- In the lift of a vacuum robot, this part holds the turret bearing's outer ring in its housing and joins the housing to the frame below.
- Datum: the turret's axis at the bearing's lower face; z up.
- Bearing: outer ring 180 mm outside, 148.7 mm inside; it stands 0.2 mm proud of the housing.
- Housing, stainless 304, 206 mm outside: eight M5 threads at radius 96.5, at ±30°, ±70°, ±110° and ±150° from x.
- Below: two upright plates, 12 x 64 mm, with M5 threads at x = ±87, y = -22, 0 and 22. Two struts at x = ±25, y = 80, with M6 screws that reach 9 mm above the struts' ends.
- A hub of 140 mm turns inside, down to z = -8.
- Room: 212 mm between guide rails; a fixed bracket comes up to z = -18 at y = 80.
- Load: air lifts the housing with 1.9 kN; a ball nut between the struts' lower ends holds it.
- Air, up to 80 °C.
- 150 a year.

The part must press on a ring, leave a turning hub free and accept screws from both sides. A flat ring does it: 206 mm outside, 156 mm inside, 12 mm thick, turned from hollow bar and drilled in a jig. The bore covers 12 mm of the bearing's outer ring and clears the hub by 8 mm. Since the bearing stands 0.2 mm proud, a plain face clamps it without a step.

I use 304, as in the housing, so both grow alike up to 80 °C. It is also nearly three times as stiff as aluminium, which helps to spread the pressure between screws.

The six screws into the upright plates go in from above. Their heads are sunk 0.5 mm, because the bearing lies over them. The eight housing screws are counterbored from below, clear of the plates.

The struts' M6 threads are cut in the ring itself. A housing screw lies only 13 mm from each, so the nut's pull has a short way through the ring. These two housing screws take most of the 1.9 kN.

The model, in CadQuery:

```python
"""Bearing clamp."""

import math
import cadquery as cq

SIDES = (-1, 1)


def polar(radius, angle):
    return radius * math.cos(math.radians(angle)), radius * math.sin(math.radians(angle))


CLEAR = {3: 3.4, 4: 4.5, 5: 5.5, 6: 6.6, 8: 9}
COUNTERBORE = {3: 6.5, 4: 8, 5: 10, 6: 11}
UPRIGHT_X = 121
SUPPORT_D = 206
CLAMP_T = 12
CLAMP_BORE = 156
CLAMP_SCREWS = [polar(96.5, i * angle) for i in SIDES for angle in (30, 70, 110, 150)]
GUIDE_H = 28
CHEEK_T = 12
CHEEK_X = UPRIGHT_X - GUIDE_H
CHEEK_ENDS = (-22, 0, 22)
CHEEK_SCREWS = [(i * (CHEEK_X - CHEEK_T / 2), y) for i in SIDES for y in CHEEK_ENDS]
SCREW_Y = 80
STRUTS = [(i * 25, SCREW_Y) for i in SIDES]


def sunk(d):
    return d + 0.5


clamp = (
    cq.Workplane("XY")
    .circle(SUPPORT_D / 2)
    .circle(CLAMP_BORE / 2)
    .extrude(-CLAMP_T)
    .faces("<Z")
    .workplane(origin=(0, 0, -CLAMP_T))
    .pushPoints(CLAMP_SCREWS)
    .cboreHole(CLEAR[5], COUNTERBORE[5], sunk(5))
    .faces(">Z")
    .workplane(origin=(0, 0, 0))
    .pushPoints(CHEEK_SCREWS)
    .cboreHole(CLEAR[5], COUNTERBORE[5], sunk(5))
    .faces(">Z")
    .workplane(origin=(0, 0, 0))
    .pushPoints(STRUTS)
    .hole(6)
)

result = clamp
```
